To measure a cylinder's stroke, a cord turns a potentiometer through this part.

- Stroke: 160 mm. The potentiometer turns 340°; keep at least 20° spare at each end.
- Cord: 1 mm, pulled at about 3 N, its end fixed to the part. At mid-travel it leaves the part at +x, toward +y, and the shaft's flat faces +y.
- Shaft: 6 mm, with a flat that leaves 4.5 mm. Heights are from the end of the potentiometer's bush. The flat begins at 7 mm, a spring's case at 15 mm, and the cord runs at 4.5 mm.
- Four pillars, 7 mm hexagons, stand round the shaft at ±24 by ±37 mm.
- It must not slip on the shaft, and must come off again.
- Two a year, indoors.

With 20° spare at each end, 300° are usable, so the cord needs a radius of at least 160 / 5.24 = 30.6 mm. A groove root of 65 mm puts it at 33 mm: the stroke is then 278°, with 31° left at each end. The 72 mm rim stays about 4 mm clear of the pillars.

The groove is 4 mm wide in a 7 mm rim, so less than one turn of cord lies flat. The cord is knotted through a 1.6 mm hole in the rim's side.

A 16 mm hub makes the whole 13 mm long. It places an M3 set screw 10 mm up, well onto the shaft's flat, and the part still fits under the spring's case.

Hub, rim, groove and the 6.03 mm bore are turned from aluminium bar in one chucking, so the groove runs true to the shaft.

The part in build123d (millimetres):

```python
"""Pulley. One turn of cord, knotted through the rim; a set screw bears on the flat of the potentiometer's shaft. z = 0 is the rim's underside, 1 mm beyond the end of the potentiometer's bush."""

from build123d import *

UP = (Align.CENTER, Align.CENTER, Align.MIN)
DOWN = (Align.CENTER, Align.CENTER, Align.MAX)
POT_SHAFT = 6
PULLEY_D = 72
PULLEY_ROOT = 65
PULLEY_W = 7
PULLEY_GROOVE = 4
PULLEY_HUB = 16
PULLEY_L = 13
CORD_HOLE = 1.6
CORD_KNOT_R = 33.7
SPACER_EDGE = 0.3
PULLEY_BORE, LEAD_IN = POT_SHAFT + 0.03, 0.4
PULLEY_SCREW_Z = (PULLEY_W + PULLEY_L) / 2

with BuildPart() as pulley:
    Cylinder(PULLEY_D / 2, PULLEY_W, align=UP)
    Cylinder(PULLEY_HUB / 2, PULLEY_L, align=UP)
    chamfer(pulley.faces().sort_by(Axis.Z)[-1].edges(), SPACER_EDGE)
    with BuildSketch(Plane.XY.offset((PULLEY_W - PULLEY_GROOVE) / 2)):
        Circle(PULLEY_D / 2)
        Circle(PULLEY_ROOT / 2, mode=Mode.SUBTRACT)
    extrude(amount=PULLEY_GROOVE, mode=Mode.SUBTRACT)
    Cylinder(PULLEY_BORE / 2, PULLEY_L, align=UP, mode=Mode.SUBTRACT)
    Cone(PULLEY_BORE / 2 + LEAD_IN, PULLEY_BORE / 2, LEAD_IN, align=UP, mode=Mode.SUBTRACT)
    with Locations(Location((0, 0, PULLEY_SCREW_Z), (-90, 0, 0))):
        Cylinder(1.5, PULLEY_HUB, align=UP, mode=Mode.SUBTRACT)  # M3
    with Locations((-CORD_KNOT_R, 0, PULLEY_W)):
        Cylinder(CORD_HOLE / 2, PULLEY_W / 2, align=DOWN, mode=Mode.SUBTRACT)

result = pulley.part
```
